The robot's base carries every module and closes, from above, a wet room held 2,800 Pa below the air. Millimetres from the centre, z from the glass. Track units at x ±70 reach through openings 27×117; screws (±66,±65), (±91,−56), (±91,46), z 23.5; pegs (±76,±65); output gears 32 across, x ±90.2 to ±98.2, axis at y −28.75, z 26. Fan axis (0,−48); screws (−33.5,−14.5), (36.5,−14.5), (36.5,−86.5), (−42,−69), z 33.5. Cover (±88,±113), (±116.8,±78), (−24,81.5), z 56.8. Rope plate (±24,−104), z 63.3, pulled up with 250 N at (6.5,−100.2). Sprung pad frame (±46,±108.5), sealed by a rubber ring 212×182 inside. Battery 72×35×18 at (0,21), changed from below; hatch screws (±34,66). Board (±42,7), (±42,53), z 44. Tank (10.5,80), (99.5,88), z 38.5. Pumps (−90,84), (90,−84), z 25. Hose tees (0,±115). Bumper springs (±75,±108 to ±122), z 24; screws of their light gates' boards (±62,±107), z 21.5. Side panels (±121.5,±42). Duct (−53,−66.4), (−108.3,−86.2), z 23. Pressure hose (73,−72.5). 150,000 a year.

So many fixing points at this volume call for one injection moulding. PC-ABS gives it toughness for the rope's jerk.

The deck is 2 mm thick, with a rim up to z 19. A tub rises from it for the battery. Its side walls run on beside the fan as ribs 1.5 mm thick and 21 mm high, which stiffen the deck beside the track openings.

Hollow pillars, 11 mm across at the deck, carry cover and rope plate. Screws enter all but two from below, and the bores keep the walls even. The rope's nearer pillar takes 250 × 30.5 / 48 = 159 N. Its thinnest ring is about 47 mm², so the pull alone makes 3.4 MPa. The rope lies 3.8 mm in front of the pillars' line, and 159 × 3.8 = 604 N·mm on a section modulus of about 81 mm³ adds 7.5 MPa. Together that is about 11 MPa, well below the 50 MPa or so at which PC-ABS yields.

Two low ribs form a groove that grips the seal. Posts for the pad frame stand in pockets that also hold its springs. The fan draws through a shallow dome with 168 holes of 2.2 mm. Open troughs keep the bumper springs in place until the bumpers are fitted.

The spigot for the pressure hose is plain, and tapers from 2.5 mm at its root to 2.4 mm below the starting cone, so that the mould opens straight off it. A barb 2.8 mm across above a neck of 2.44 mm would catch by 0.18 mm all round, and PC-ABS does not give by that much. The hose's 2 mm bore grips the plain spigot, and the suction draws it on.

The part in CadQuery (millimetres):

```python
"""Chassis."""

import math
import cadquery as cq

WALL, THIN_WALL, RIB = 2.0, 1.6, 1.2
DRAFT, FINE_DRAFT, SHUT_OFF = 1.0, 0.6, 4.0
BIG_PILOT, BIG_CLEAR, BIG_BOSS = 2.4, 3.4, 6.2  # for 2.9 thread-forming screws
SMALL_PILOT = 1.8
SMALL_BOSS = 4.8
SHOULDER_Z = 59.0
ROPE_PLATE_Z = 63.3
ROPE_SCREWS = [(-24.0, -104.0), (24.0, -104.0)]
BUMPER_TRAVEL = 3.0
BUMPER_SPRING_X, BUMPER_SPRING_Y, BUMPER_SPRING_Z = 75.0, (108.0, 122.0), 24.0
BLADE_SLIT = 1.8
GATE_X = 62.0
GATE_Y = 118.5
GATE_Z = 21.5
GATE_PEG = -5.5
GATE_SCREW = -11.5
GATE_END = -23.5
GATE_HALF = 5.5
SMALL_BOARD_T = 1.2
CHASSIS_HALF, CHASSIS_CORNER, FLOOR_Z, DECK_Z, RIM_Z = 125.0, 88.0, 14.0, 16.0, 19.0
GUIDES = [(sx * x, sy * y) for x, y in ((88.0, 113.0), (116.8, 78.0)) for sy in (1, -1) for sx in (1, -1)]  # pillars that guide the bumpers
CASE_SCREWS, CASE_PEGS = GUIDES[:6], GUIDES[6:]  # six take screws and two have pegs; the hidden screw and the rope plate's two come on top
HIDDEN_SCREW, PILLAR_Z, PILLAR_FLOOR = (-24.0, 81.5), SHOULDER_Z - WALL - 0.2, 2.5
PANEL_SCREWS = [(121.5, -42.0), (121.5, 42.0)]
TRACK_X, WELL_W, WELL_L, WELL_RIM = 70.0, 27.0, 117.0, 1.0
WELL_RIBS, LABEL_DEEP = [(72.0, 68.0), (78.0, 68.0)], 0.2
LABELS = [[(41, -42, 1), (49, -42, 1), (49, -5, 1), (41, -5, 1)], [(-18, -4, 1), (-52, -4, 1), (-52, -40, 1)]]
FAN_Y, GRILLE_R, GRILLE_Z, GRILLE_HOLE = -48.0, (40.0, 35.0), 9.0, 2.2
GRILLE_RINGS = [(7.6, 12), (11.5, 16), (15.4, 20), (19.3, 24), (23.2, 28), (27.1, 32), (31.0, 36)]
HATCH_W, HATCH_Y, HATCH_SCREWS, HATCH_SEAT_Z = 102.0, (-0.5, 71.0), [(-34.0, 66.0), (34.0, 66.0)], 18.2
HATCH_TONGUE_X, HATCH_TONGUE, WINDOW_Z = (-32.0, 32.0), (10.0, 2.7, 1.3), 19.2  # width, reach and thickness
BAY_W, BAY_Y, BAY_Z = 94.0, 2.5, 35.5
DECK_RIB_T, DECK_RIB_END, DECK_RIB_Z = 1.5, -61.0, 37.0
BUNG_AT, BUNG, BUNG_NOTCHES = (-12.0, 65.0), (28.0, 8.0), [(-20.0, 3.3), (-4.0, 2.5)]  # x and width of the battery's and the switch's lead
BATTERY, BATTERY_Y, COUPLING, COUPLING_AT = (72.0, 35.0, 18.0), 21.0, (15.0, 16.0, 6.0), (BUNG_NOTCHES[0][0], 49.0, 29.6)
PORT_AT, PORT_Z = (73.0, -72.5), 23.0
SEAL_INSIDE = (212.0, 182.0)
SEAL_R = 18.0
SEAL_FOOT = (3.0, 2.5)
FRAME_SCREWS = [(sx * 46.0, sy * 108.5) for sy in (1, -1) for sx in (1, -1)]
FRAME_POST_Z = 7.6
FRAME_POCKET_Z = 22.0
BELT_R = 26.0
BELT_PITCH = 5.0
WHEEL_TEETH = 30
BELT_TEETH = 53
WHEEL_Y = (BELT_TEETH - WHEEL_TEETH) * BELT_PITCH / 4
UNIT_FEET = [(-65.0, 66.0), (65.0, 66.0), (-56.0, 91.0), (46.0, 91.0)]
FOOT_V = 23.5
UNIT_PEGS, UNIT_PEG_D = [(-65.0, 76.0), (65.0, 76.0)], 2.4
TROUGH_R, TROUGH_W = 16.4, (88.0, 100.0)
OUTLET_X = -48.0
SCROLL_TOP = 33.5
FAN_LUGS = [(-33.5, 33.5), (36.5, 33.5), (36.5, -38.5), (-42.0, -21.0)]
DUCT = [(-45, -74.2), (-51, -74.2), (-56, -70.3), (-87, -70.3), (-100, -57.3), (-100, -49), (-123, -49), (-123, -66), (-110.3, -73.5), (-110.3, -78), (-100.7, -87.6), (-58.5, -87.6), (-49.5, -98.3), (-45, -98.3)]
DUCT_SCREWS = [(-53.0, -66.4), (-108.3, -86.2)]
DUCT_SCREW_Z = 23.0
TANK_Z = 38.5
TANK_SCREWS = [(10.5, 80.0), (99.5, 88.0)]
PUMP_X = -90.0
PUMP_Y = 84.0
PUMP_Z = 25.0
PUMP_D = 14.0
PUMP_L = 34.0
PUMP_EARS = 12.0
TEE_Y = 108.5
TEE_Z = 29.0
TEE_D = 7.0
TEE_EAR = 6.5
SPIGOT_D = 2.5
SPIGOT_BORE = 1.0
SPIGOT_L = 5.0
BOARD_Z = 44.0
BOARD_SCREWS = [(sx * 42.0, y) for y in (7.0, 53.0) for sx in (-1, 1)]


def tan(degrees):
    return math.tan(math.radians(degrees))


def polar(radius, degrees, centre=(0, 0)):
    return centre[0] + radius * math.cos(math.radians(degrees)), centre[1] + radius * math.sin(math.radians(degrees))


def both_sides(spots):
    return [(side * x, y) for side in (1, -1) for x, y in spots]


def both_ends(spots):
    return [(end * x, end * y) for end in (1, -1) for x, y in spots]


def at_both_ends(spots):
    return both_ends(both_sides(spots))


DRIVE_AXIS = (-WHEEL_Y, BELT_R)


def rounded(width, length, radius=0.0, spots=((0, 0),)):
    outline = cq.Sketch().push(spots).rect(width, length).reset()
    return outline.vertices().fillet(radius) if radius else outline


def span(x0, x1, y0, y1, radius=0.0):
    return rounded(abs(x1 - x0), abs(y1 - y0), radius, [((x0 + x1) / 2, (y0 + y1) / 2)])


def polygon(*corners):
    """Corners are (x, y, radius), with the same radius all round."""
    points = [(x, y) for x, y, _ in corners]
    return cq.Sketch().polygon(points + points[:1]).vertices().fillet(corners[0][2])


def prism(outline, z0, z1, angle=DRAFT):
    """The outline, or a list of them, drawn from z0 to z1 and narrowing by the draft angle on its way."""
    outlines = outline if isinstance(outline, list) else [outline]
    return cq.Workplane("XY", origin=(0, 0, z0)).placeSketch(*outlines).extrude(z1 - z0, taper=angle)


def place(shape, spots, z=0.0):
    return cq.Workplane("XY").newObject([shape.moved(cq.Location((x, y, z))) for x, y in spots])


def boss(spots, d, z0, z1, angle=DRAFT):
    height, way = abs(z1 - z0), (0, 0, math.copysign(1, z1 - z0))
    if angle:
        pin = cq.Solid.makeCone(d / 2, d / 2 - height * tan(angle), height, (0, 0, 0), way)
    else:
        pin = cq.Solid.makeCylinder(d / 2, height, (0, 0, 0), way)
    return place(pin, spots, z0)


def bore(spots, d, z0, z1, angle=0.0):
    return boss(spots, d, z0, z1, angle)


def pilot(spots, d, mouth, floor):
    """Cored holes for thread-forming screws."""
    return bore(spots, d, mouth, floor, FINE_DRAFT)


def turned(*profile):
    """A solid of revolution about z, from corners (r, z)."""
    return cq.Workplane("XZ").polyline(profile).close().revolve(360, (0, 0, 0), (0, 1, 0)).val()


def spigot(length=SPIGOT_L):
    """A plain hose spigot with its starting cone, from z = 0 up; without a barb, the mould opens straight off it."""
    return turned((0, 0), (SPIGOT_D / 2, 0), (SPIGOT_D / 2 - (length - 1) * tan(FINE_DRAFT), length - 1), (0.95, length), (0, length))


def deck(inset=0.0):
    half, corner = CHASSIS_HALF - inset, CHASSIS_CORNER - inset * tan(22.5)
    return polygon(*[(x, y, 6 - inset) for x, y in both_ends([(half, -corner), (half, corner), (corner, half), (-corner, half)])])


def seal_edge(grow):
    return rounded(SEAL_INSIDE[0] + 2 * grow, SEAL_INSIDE[1] + 2 * grow, SEAL_R + grow)


def seal_ring(inner, outer):
    """A band so far outside the frame seal's inner edge."""
    z = FLOOR_Z - SEAL_FOOT[1]
    return prism(seal_edge(outer), FLOOR_Z, z, 0).cut(prism(seal_edge(inner), FLOOR_Z, z, 0))


def grille_dome(inset=0.0):
    r, height = GRILLE_R[1] - inset * tan(22.5), DECK_Z - GRILLE_Z - inset
    return cq.Solid.makeCone(r, r + height, height, (0, FAN_Y, GRILLE_Z + inset), (0, 0, 1))


def gear_troughs(grow=0.0):
    """The output gears dip into these."""
    w0, w1, r = TROUGH_W[0] - grow, TROUGH_W[1] + grow, TROUGH_R + grow
    profile = (
        cq.Sketch()
        .polygon([(w0 - 1, 0), (w1 + 1, 0), (w1 - 0.6, r), (w0 + 0.6, r), (w0 - 1, 0)])
        .vertices(">Y")
        .fillet(0.6 + grow)
    )
    return (
        cq.Workplane("XY", origin=(0, *DRIVE_AXIS))
        .placeSketch(profile)
        .revolve(360, (0, 0, 0), (1, 0, 0))
        .mirror("YZ", union=True)
        .intersect(cq.Workplane("XY").box(300, 300, DECK_Z, centered=(True, True, False)))
    )


def hatch_outline(grow=0.0):
    return span(-HATCH_W / 2 - grow, HATCH_W / 2 + grow, HATCH_Y[0] - grow, HATCH_Y[1] + grow, 3 + grow)


def bay_outline(grow=0.0):
    return span(-BAY_W / 2 - grow, BAY_W / 2 + grow, BAY_Y - grow, HATCH_Y[1] + 0.2 + grow, 3 + grow)


PILLARS = [(GUIDES + [HIDDEN_SCREW], PILLAR_Z), (ROPE_SCREWS, ROPE_PLATE_Z)]


def tongue_windows():
    """The hatch's tongues lie on the floor in these."""
    return prism([span(x - HATCH_TONGUE[0] / 2 - 0.6, x + HATCH_TONGUE[0] / 2 + 0.6, -4.3, HATCH_Y[0] + 0.04) for x in HATCH_TONGUE_X], WINDOW_Z, DECK_Z - 0.1, SHUT_OFF)


def tongue_tunnels():
    return prism([span(x - HATCH_TONGUE[0] / 2 - 0.3, x + HATCH_TONGUE[0] / 2 + 0.3, HATCH_Y[0] - 0.4, BAY_Y + 1) for x in HATCH_TONGUE_X], DECK_Z - 0.1, DECK_Z + 1.8, 0)


FEET, FOOT_PEGS = (both_sides([(w, u) for u, w in spots]) for spots in (UNIT_FEET, UNIT_PEGS))
FAN_SCREWS = [(x, FAN_Y + y) for x, y in FAN_LUGS]
PUMP_SCREWS = both_ends([(PUMP_X, PUMP_Y - PUMP_EARS), (PUMP_X, PUMP_Y + PUMP_EARS)])
TEE_SCREWS = both_ends([(0, TEE_Y + TEE_EAR)])


def duct_plan(inset, end):
    """The inside of the exhaust duct's low stretch, as high as the kerb and cut off at x = end."""
    (x, north), *between, (_, south) = DUCT
    return (
        cq.Workplane("XY", origin=(0, 0, DECK_Z))
        .polyline([(x + 6, north), *between, (x + 6, south)])
        .close()
        .offset2D(-inset, "intersection")
        .extrude(3)
        .intersect(prism(span(-200, end, -200, 0), DECK_Z, DECK_Z + 3, 0))
    )


def duct_kerb():
    """The duct laps over it on the chassis."""
    return duct_plan(THIN_WALL + 0.2, OUTLET_X - 0.2).cut(duct_plan(THIN_WALL + 0.2 + RIB, OUTLET_X - 0.2 - RIB))


chassis = prism(deck(), FLOOR_Z, RIM_Z).cut(prism(deck(THIN_WALL), RIM_Z, DECK_Z))
# groove that grips the seal's foot
chassis = chassis.union(seal_ring(0.1 - RIB, 0.1)).union(seal_ring(SEAL_FOOT[0] - 0.1, SEAL_FOOT[0] - 0.1 + RIB))

# intake dome, track wells and gear troughs
wells = [(-TRACK_X, 0), (TRACK_X, 0)]
chassis = (
    chassis.union(grille_dome())
    .union(gear_troughs(1.8))
    .cut(grille_dome(WALL))
    .cut(gear_troughs())
    .union(prism(rounded(WELL_W + 2 * RIB, WELL_L + 2 * RIB, 4 + RIB, wells), FLOOR_Z, FLOOR_Z - WELL_RIM, 0))
    .cut(prism(rounded(WELL_W, WELL_L, 4, wells), FLOOR_Z - WELL_RIM, DECK_Z, 0))
    .union(prism(rounded(RIB, 5, spots=both_sides(WELL_RIBS)), FLOOR_Z, FLOOR_Z - WELL_RIM, 0))
    .cut(prism([polygon(*corners) for corners in LABELS], FLOOR_Z, FLOOR_Z + LABEL_DEEP, 0))
)

# battery bay behind the hatch
deck_ribs = [span(side * BAY_W / 2, side * (BAY_W / 2 + DECK_RIB_T), DECK_RIB_END, BATTERY_Y) for side in (1, -1)]
chassis = (
    chassis.union(prism(hatch_outline(WALL), DECK_Z, DECK_Z + WALL, 0))
    .union(prism(bay_outline(WALL), DECK_Z, BAY_Z + WALL))
    .union(prism(deck_ribs, DECK_Z, DECK_RIB_Z, FINE_DRAFT))  # the bay's walls run on as ribs that hold the deck against the well gaskets
    .union(prism([span(x - 7.6, x + 7.6, -6.2, BAY_Y - 1) for x in HATCH_TONGUE_X], DECK_Z, WINDOW_Z, 0))
    .cut(prism(hatch_outline(0.2), FLOOR_Z, DECK_Z, 0))
    .cut(prism(bay_outline(), DECK_Z, BAY_Z))
    .cut(tongue_windows())
    .cut(tongue_tunnels())
)
holder = [(COUPLING_AT[0] + side * (COUPLING[0] / 2 + 0.8), COUPLING_AT[1] - 2) for side in (1, -1)]
x, y = BATTERY[0] / 2 + 0.1, BATTERY_Y + BATTERY[1] / 2 + 0.1
battery_ribs = [span(side * x, side * (x + 1.5), BATTERY_Y - 8, BATTERY_Y + 8) for side in (1, -1)] + [span(-12, 12, y, y + 1.5)]
chassis = (
    chassis.union(prism(rounded(1.5, 10, spots=holder), BAY_Z, BAY_Z - 7.5, FINE_DRAFT))  # holder for the battery's coupling
    .union(boss(HATCH_SCREWS, BIG_BOSS, BAY_Z, HATCH_SEAT_Z))
    .cut(pilot(HATCH_SCREWS, BIG_PILOT, HATCH_SEAT_Z, BAY_Z))
    .union(prism(battery_ribs, BAY_Z, BAY_Z - 8, FINE_DRAFT))
    .cut(cq.Workplane("XY", origin=(*BUNG_AT, BAY_Z)).slot2D(*BUNG).extrude(WALL))  # the plugs pass through it
)

# hollow pillars for the case screws; posts and spring pockets for the pad frame
for spots, top in PILLARS:
    chassis = chassis.union(boss(spots, 11, DECK_Z, top, 0.7))
chassis = (
    chassis.union(boss(CASE_PEGS, BIG_PILOT - 0.3, PILLAR_Z, PILLAR_Z + 2, 4))
    .union(prism(span(-55, 55, -102, -100.4), DECK_Z, 38, FINE_DRAFT))  # beam under the rope plate
    .union(boss(FRAME_SCREWS, 14.6, DECK_Z, FRAME_POCKET_Z + WALL))
)
for spots, top in PILLARS:
    chassis = chassis.cut(bore(spots, 7.2, FLOOR_Z, top - PILLAR_FLOOR, FINE_DRAFT))
chassis = (
    chassis.cut(bore(FRAME_SCREWS, 11.2, FLOOR_Z, FRAME_POCKET_Z, DRAFT))
    .cut(bore(CASE_SCREWS + [HIDDEN_SCREW], BIG_CLEAR, PILLAR_Z - PILLAR_FLOOR, PILLAR_Z))
    .cut(bore(ROPE_SCREWS, BIG_CLEAR + 0.2, ROPE_PLATE_Z - PILLAR_FLOOR, ROPE_PLATE_Z))
    .union(boss(FRAME_SCREWS, BIG_BOSS, FRAME_POCKET_Z, FRAME_POST_Z))
    .cut(pilot(FRAME_SCREWS, BIG_PILOT, FRAME_POST_Z, FRAME_POCKET_Z + 0.4))
)

# bosses for the modules
for spots, z in ((FEET, FOOT_V), (FAN_SCREWS, SCROLL_TOP), (TANK_SCREWS, TANK_Z)):
    chassis = chassis.union(boss(spots, BIG_BOSS, DECK_Z, z)).cut(pilot(spots, BIG_PILOT, z, DECK_Z - 0.5))
for spots, root, z in (
    (BOARD_SCREWS, BAY_Z + WALL, BOARD_Z),
    (PUMP_SCREWS, DECK_Z, PUMP_Z - 1),
    (at_both_ends([(GATE_X, GATE_Y + GATE_SCREW)]), DECK_Z, GATE_Z),
    (DUCT_SCREWS, DECK_Z, DUCT_SCREW_Z),
    (TEE_SCREWS, DECK_Z, TEE_Z - TEE_D / 2),
):
    chassis = chassis.union(boss(spots, SMALL_BOSS, root, z)).cut(pilot(spots, SMALL_PILOT, z, root - 0.5))
gate_pegs = at_both_ends([(GATE_X, GATE_Y + GATE_PEG)])
gate_guides = at_both_ends([(GATE_X + side * (GATE_HALF + 0.78), GATE_Y + GATE_END + 2) for side in (1, -1)])
foot_peg = turned((0, 0), (UNIT_PEG_D / 2, 0), (UNIT_PEG_D / 2, 2.9), (UNIT_PEG_D / 2 - 0.6, 3.9), (0, 3.9))
chassis = (
    chassis.union(boss(both_ends(PANEL_SCREWS), SMALL_BOSS, DECK_Z, RIM_Z + 1))
    .cut(bore(both_ends(PANEL_SCREWS), SMALL_PILOT, FLOOR_Z, RIM_Z + 1))
    .union(boss(gate_pegs, 2.8, DECK_Z, GATE_Z))
    .union(boss(gate_pegs, 1.1, GATE_Z, GATE_Z + 1.4, 0))
    .union(prism(rounded(1.5, 3.5, spots=gate_guides), DECK_Z, GATE_Z + SMALL_BOARD_T, FINE_DRAFT))  # they align the gate boards
    .union(boss(FOOT_PEGS, SMALL_BOSS - 1, DECK_Z, FOOT_V - 0.4))
    .union(place(foot_peg, FOOT_PEGS, FOOT_V - 0.4))
    .union(prism(span(24, 44, 65, 65 + RIB), BAY_Z + WALL, TANK_Z, 0))
    .union(duct_kerb())
)


def at_springs(width, y0, y1):
    return rounded(width, y1 - y0, spots=at_both_ends([(BUMPER_SPRING_X, (y0 + y1) / 2)]))


# troughs that keep the bumper springs until the blades come in through their slits, seats for the hose tees and saddles for the pumps
back, lips, top = BUMPER_SPRING_Y[0] + 0.08, BUMPER_SPRING_Y[1] + 0.4, BUMPER_SPRING_Z + 3.5
grow = (top - DECK_Z) * tan(FINE_DRAFT)  # the troughs and slits widen towards the top
troughs = (
    prism(at_springs(8.4, back - 1.5, lips + 1.6), DECK_Z, top, FINE_DRAFT)
    .cut(prism(at_springs(5.4 + 2 * grow, back - grow, lips + grow), top, DECK_Z, FINE_DRAFT))
    .cut(prism(at_springs(BLADE_SLIT - 0.15 + 2 * grow, lips - 2 - grow, lips + 2 + grow), top, DECK_Z, FINE_DRAFT))
    .cut(prism(at_springs(BLADE_SLIT + 1.3, lips - 3, lips + 3), top, top - 0.7, 45))
)
tee_walls = both_ends([(0, TEE_Y - (TEE_D + THIN_WALL) / 2)])
saddles = [(end * PUMP_X + x, end * PUMP_Y) for end in (1, -1) for x in (-10, 10)]
stops = [(end * PUMP_X + way * (PUMP_L / 2 + 0.9), end * PUMP_Y) for end in (1, -1) for way in (1, -1)]
chassis = (
    chassis.union(troughs)
    .union(prism(at_springs(1.2, back - 1, BUMPER_SPRING_Y[1] - BUMPER_TRAVEL - 1), DECK_Z, BUMPER_SPRING_Z - 2.6, FINE_DRAFT))
    .union(prism(rounded(TEE_D, THIN_WALL, spots=tee_walls), DECK_Z, TEE_Z, FINE_DRAFT))
    .union(prism(rounded(1.4, TEE_D + 2, spots=both_ends([(0, TEE_Y)])), DECK_Z, TEE_Z - TEE_D / 2, FINE_DRAFT))
    .union(prism(rounded(1.5, 12, spots=saddles), DECK_Z, PUMP_Z - 4.5, FINE_DRAFT))
    .union(prism(rounded(1.5, 7, spots=stops), DECK_Z, PUMP_Z - 4.7, FINE_DRAFT))
)
for end in (1, -1):
    chassis = chassis.cut(cq.Workplane("YZ", origin=(end * PUMP_X, end * PUMP_Y, PUMP_Z)).circle(PUMP_D / 2).extrude(12, both=True))

# port for the pressure sensor
chassis = (
    chassis.union(boss([PORT_AT], 4, DECK_Z, PORT_Z - SPIGOT_L))
    .union(place(spigot(), [PORT_AT], PORT_Z - SPIGOT_L))
    .cut(bore([PORT_AT], SPIGOT_BORE, FLOOR_Z, PORT_Z))
    .cut(prism(rounded(4, 2.4, 0.5, [PORT_AT]), FLOOR_Z, FLOOR_Z + 0.6, 0))
)
grille = [polar(r, 360 * k / count, (0, FAN_Y)) for r, count in GRILLE_RINGS for k in range(count)]
chassis = chassis.cut(bore(grille, GRILLE_HOLE, GRILLE_Z, GRILLE_Z + WALL))

result = chassis
```
